The top of a workbench carries 726 kg spread evenly and may sag 5 mm. Positions are from the middle of the bench, depths from the work surface. Four corner legs bolt on with M8, at 723 and 766 mm along the front and back and 293 and 336 mm along the ends, 15 and 45 mm down. The faces they clamp lie 367.5 mm to the front, 365 mm to the back and 795 mm to each end. Edge plates bolt on 30 mm down: in the middle of each end, and at 145 and 430 mm either way along the back. Five crosswise ribs, 333 mm apart and 668 mm long, are welded underneath; tabs at their ends, 60 mm down, reach 20 mm further and need a ledge to lap onto. A drawer cabinet, about 90 kg when full, hangs from the middle rib and one end rib, its middle 157.5 mm to the front. Two people lift top and ribs, 50 kg at most. Damp, oil and dropped tools; 1,000 a year.

The ribs carry the sheet crosswise, so the long edges must act as beams between the legs. One 2.5 mm sheet of S355 is folded down 60 mm on all four sides, and the two long aprons turn in a further 30 mm. Those returns make each apron a channel, and they are the ledge for the ribs' tabs. They leave 672.5 mm between them, so a 668 mm rib drops in.

Pinned at the inner bolts, 1,446 mm apart, an apron with 3.2 kN on it sags 3.8 mm at about 110 MPa. The cabinet adds 0.3 kN to the front one at each of its two ribs, which makes that about 4.5 mm at 130 MPa, still within the 5 mm. The sheet spans only from rib to rib. With its ribs the top weighs about 40 kg.

It is laser cut, then folded on a press brake: returns, end aprons, long aprons. The corners are left open, so the bends don't meet and no corner needs welding. All bolt holes are 9 mm. Powder coating follows once the ribs are welded in.

CAD program (CadQuery, mm):

```python
"""Top."""

import cadquery as cq

HEAVY = 2.5
BOLT_HOLE = 9
LENGTH = 1600
DEPTH = 740
APRON = 60
APRON_RETURN = 30
FRONT, BACK, END = DEPTH / 2 - HEAVY, -DEPTH / 2 + 2 * HEAVY, LENGTH / 2 - 2 * HEAVY  # faces of the aprons
BOLT_IN, BOLT_DOWN = (34, 77), (15, 45)  # from a leg's corner; from the work surface
BACK_BOLTS = (-430, -145, 145, 430)  # along the back lip
WIDTH = FRONT - BACK


def block(width, length, height, down, edges, radius):
    """A block with rounded edges, centred between the aprons, its top a distance down from the work surface."""
    return (
        cq.Workplane("XY", origin=((FRONT + BACK) / 2, 0, -down - height))
        .box(width, length, height, centered=(True, True, False))
        .edges(edges)
        .fillet(radius)
    )


def leg_bolts(span):
    return [side * (span / 2 - u) for side in (-1, 1) for u in BOLT_IN]


def apron_holes(span, between=()):
    return [(u, -v) for u in leg_bolts(span) for v in BOLT_DOWN] + [(u, -APRON / 2) for u in between]


# front and back aprons, with their returns
length = 2 * END - 4 * HEAVY
long_sheet = (
    block(WIDTH, length, APRON, 0, "|Y", 2 * HEAVY)
    .cut(block(WIDTH - 2 * HEAVY, length, APRON - 2 * HEAVY, HEAVY, "|Y", HEAVY))
    .cut(
        cq.Workplane("XY", origin=((FRONT + BACK) / 2, 0, -APRON))
        .box(WIDTH - 2 * APRON_RETURN, length, APRON)
    )
)

# end aprons
width = WIDTH - 4 * HEAVY
end_sheet = block(width, 2 * END, APRON, 0, "|X and >Z", 2 * HEAVY).cut(
    block(width, 2 * END - 2 * HEAVY, APRON, HEAVY, "|X and >Z", HEAVY)
)

# bolt holes
end_holes = cq.Workplane("XZ").pushPoints(apron_holes(DEPTH, [0])).circle(BOLT_HOLE / 2).extrude(END, both=True)
long_holes = cq.Workplane("YZ").pushPoints(apron_holes(LENGTH)).circle(BOLT_HOLE / 2).extrude(FRONT, both=True)
back_holes = (
    cq.Workplane("YZ")
    .pushPoints([(u, -APRON / 2) for u in BACK_BOLTS])
    .circle(BOLT_HOLE / 2)
    .extrude(BACK)
)

result = long_sheet.union(end_sheet).cut(end_holes).cut(long_holes).cut(back_holes)
```
